At each foot of a compass a bolt has to pinch a needle into its groove when a finger nut is tightened outside the leg. Datum: where the bolt's axis crosses the needle's, z outward.

The needle is 0.9 mm in diameter, leans 4.5° from square to the bolt, and must slide freely when slack. The leg's opening is Ø2.8 with flats 2.3 mm apart, up to a step at z = 1.5. From there a Ø2.2 hole, slightly wider at the step, runs to the outer face at z = 3.28. The nut is M2 x 0.4 and 2.4 mm thick. Inward there is 1.4 mm to the compass's centre plane, and the other foot's bolt lies just beyond it.

Finger-tightening pulls with about 100 N, and the needle must then resist 10 N along its length. The bolt may not fall out through the leg when the needle is removed. 100,000 a year, indoor use.

An eye bolt does this with one piece: the needle passes through the head, and the nut draws it outward against the groove. I head it from C10C steel wire, roll the thread, drill the eye and nickel plate it.

The head is 2.6 mm in diameter with flats 2.1 mm apart, so it keys in the opening and keeps the eye in line with the needle. It ends at z = 1.1. That leaves 0.4 mm to the step, so the pull goes into the needle. With the needle out, the head is too large for the hole beyond. Inward it reaches 1.2 mm, rounded at 0.8 mm.

The eye is 1.2 mm in diameter and drilled square through the flats. Over 2.1 mm the leaning needle needs about 1.07 mm, so it passes with the bolt either way round. The bolt reaches z = 6.6, 0.9 mm beyond the nut.

The part in FreeCAD (millimetres):

```python
"""Clamp bolt."""

from math import radians, tan

import FreeCAD as App
import Part
from FreeCAD import Vector

THREAD, PITCH, TIP_EDGE = 2, 0.4, 0.2  # M2 x 0.4
BLANK_D, RUNOUT = 1.7, 1.5 * PITCH  # plain shank of a rolled thread; it gives a pitch diameter that is within 6g once plated
NEEDLE_D = 0.9
LEAN = 4.5
BOLT_L, HEAD_OUT, HEAD_R, HEAD_FLATS = 6.6, 1.2, 0.8, 2.1
HEAD_D, HEAD_IN, EYE_D = 2.6, 1.1, 1.2  # the eye is square to the flats, and passes the leaning needle either way round
EYE_Z = (EYE_D - NEEDLE_D - HEAD_FLATS * tan(radians(LEAN))) / 2  # its far wall bears on the needle

head = Part.makeCylinder(HEAD_D / 2, HEAD_OUT + HEAD_IN, Vector(0, 0, -HEAD_OUT))
bottom_edge = min(head.Edges, key=lambda e: e.CenterOfMass.z)
head = head.makeFillet(HEAD_R, [bottom_edge])
flats = Part.makeBox(HEAD_FLATS, 2 * HEAD_D, BOLT_L, Vector(-HEAD_FLATS / 2, -HEAD_D, -BOLT_L / 2))
head = head.common(flats)

shank = Part.makeCylinder(BLANK_D / 2, HEAD_IN + RUNOUT)

thread = Part.makeCylinder(THREAD / 2, BOLT_L - HEAD_IN - RUNOUT, Vector(0, 0, HEAD_IN + RUNOUT))
tip_edge = max(thread.Edges, key=lambda e: e.CenterOfMass.z)
thread = thread.makeChamfer(TIP_EDGE, [tip_edge])

eye = Part.makeCylinder(EYE_D / 2, HEAD_D, Vector(-HEAD_D / 2, 0, EYE_Z), Vector(1, 0, 0))

result = head.fuse(shank).fuse(thread).cut(eye).removeSplitter()
Part.show(result)
```
